- Connects a small gearmotor of a robot car to a plug-in lead, so that pupils never solder.
- Datum: motor axis, x horizontal. Two tags at x = ±3.5, each 1.6 x 0.4 and 3 long, stand on the motor's back beside a 1 high boss.
- The axis is 5 above the deck; the motor cover's roof is 10.15 above the deck.
- Behind the board the cover has a hook over x = ±5.5, from the roof down to 2.35 above the axis. Its key, 1.5 wide at x = 0, hangs from the roof to 3.55 above the axis and can take the plug's push and pull along x.
- Two-pin side-entry socket: 8.4 from its mouth to the ends of its solder tails along the plug's direction (the body is 6 of that), 7.9 wide.
- The socket must face the car's tail on both the left and the right motor.
- 0.4 A at stall. 40,000 a year.

The tags must carry current but not the plug's force, so the board itself has to lock into the cover. It is 1 mm FR4, etched and routed. With the boss taking 1 and the board 1, the 3 long tags still show 1 for the solder.

A height of 9.6 leaves 0.2 above the deck. One end runs out to x = 14.2, where the socket's mouth is flush with the edge. Its tails then end 5.8 from the axis, just clear of the hook's end at 5.5. The other end stops at −8.

A notch 1.7 wide and 1.4 deep takes the key with 0.1 at each side. The opposite motor needs the same board turned half round, which brings the other long edge to the top, so both edges are notched and one board serves both sides. The tag holes are 1.7 round, just over the tag's 1.65 diagonal.

The model, in CadQuery:

```python
"""Motor board."""

import cadquery as cq

MOTOR_TAGS = [(-3.5, 0), (3.5, 0)]
TAG_BOARD_X, TAG_BOARD_W, TAG_BOARD_T, TAG_HOLE = (-8, 14.2), 9.6, 1, 1.7
TAG_NOTCH = (1.7, 1.4)

notches = (
    cq.Workplane("XY")
    .pushPoints([(0, -TAG_BOARD_W / 2), (0, TAG_BOARD_W / 2)])
    .box(TAG_NOTCH[0], 2 * TAG_NOTCH[1], TAG_BOARD_T, centered=(True, True, False))
    .edges("|Z")
    .fillet(0.5)
)

holes = cq.Workplane("XY").pushPoints(MOTOR_TAGS).circle(TAG_HOLE / 2).extrude(TAG_BOARD_T)

result = (
    cq.Workplane("XY")
    .center(sum(TAG_BOARD_X) / 2, 0)
    .box(TAG_BOARD_X[1] - TAG_BOARD_X[0], TAG_BOARD_W, TAG_BOARD_T, centered=(True, True, False))
    .edges("|Z")
    .fillet(0.6)
    .cut(notches)
    .cut(holes)
)
```
